A spill of acetone, isopropanol or photoresist on a spin coater's deck must not creep under the flange of its drip tray and reach the electrics. The seal for this joint lies on a 1.5 mm steel deck round an opening of 252 mm, beneath a 0.8 mm steel flange of 271 mm outside diameter, and within a recess of 272 mm; the tray's wall, 250.6 mm across, passes down inside it. Six standoffs, 4.2 mm thick and evenly spaced on a 264 mm circle, hold the flange 2.5 mm above the deck and take its screws, and 200 machines a year need one seal each.

Both faces are thin sheet and the screws are 132 mm apart, so the seal has to follow uneven faces without much force. I cut it from closed-cell EPDM sponge: the cells do not soak up liquid, and EPDM stands acetone.

The sponge is 4 mm thick and is pressed to 2.5 mm, which is 38 per cent. The standoffs set that squeeze, so nobody can crush the seal by overtightening.

The ring is 271 mm outside, like the flange, and 253 mm inside, which keeps it 0.5 mm back from the edge of the deck's opening. At each standoff it has a notch 4.5 mm wide that opens outward. A closed hole would leave a strip only 1.25 mm wide outside the standoff, too weak to trust as a seal. Inside each notch 3.25 mm of sponge runs on unbroken, and that band keeps the liquid out of the deck's opening.

The sponge does not guard the standoffs themselves. They are pressed into holes through the deck and threaded from end to end, and the notches leave them on the wet side, so with the sponge alone a spill could seep past all six to the electrics. I therefore seal each standoff with a bead of polysulphide sealant round its foot, and each screw with a coat of it on the thread. The bead goes on before the ring is laid, as the notches clear the standoffs by only 0.15 mm, and the ring follows while the bead is wet, so that the sponge presses it flat. Whoever takes the tray off must coat the screws afresh. The standoffs' top faces stay bare, as they earth the tray.

The shape is flat, so a laser cuts it without a tool.

The part in build123d (millimetres):

```python
"""Tray gasket."""

import math
from build123d import *

def circle_of(d, start=0, count=4):
    """Places evenly spaced on a circle."""
    return [(d / 2 * math.cos(a), d / 2 * math.sin(a)) for a in (math.radians(start + 360 * k / count) for k in range(count))]


DECK_HOLE = 252
RING_SCREWS = circle_of(264, 30, 6)
TRAY_OD = 271
GASKET_ID = DECK_HOLE + 1
GASKET_T = 4
GASKET_NOTCH = 4.5  # leaves the standoffs on the wet side: polysulphide seals their feet and their screws' threads

with BuildPart() as gasket:
    with BuildSketch():
        Circle(TRAY_OD / 2)
        Circle(GASKET_ID / 2, mode=Mode.SUBTRACT)
        with Locations(*[Location((x, y), math.degrees(math.atan2(y, x))) for x, y in RING_SCREWS]), Locations((GASKET_NOTCH, 0)):
            SlotCenterToCenter(2 * GASKET_NOTCH, GASKET_NOTCH, mode=Mode.SUBTRACT)
    extrude(amount=GASKET_T)

result = gasket.part
```
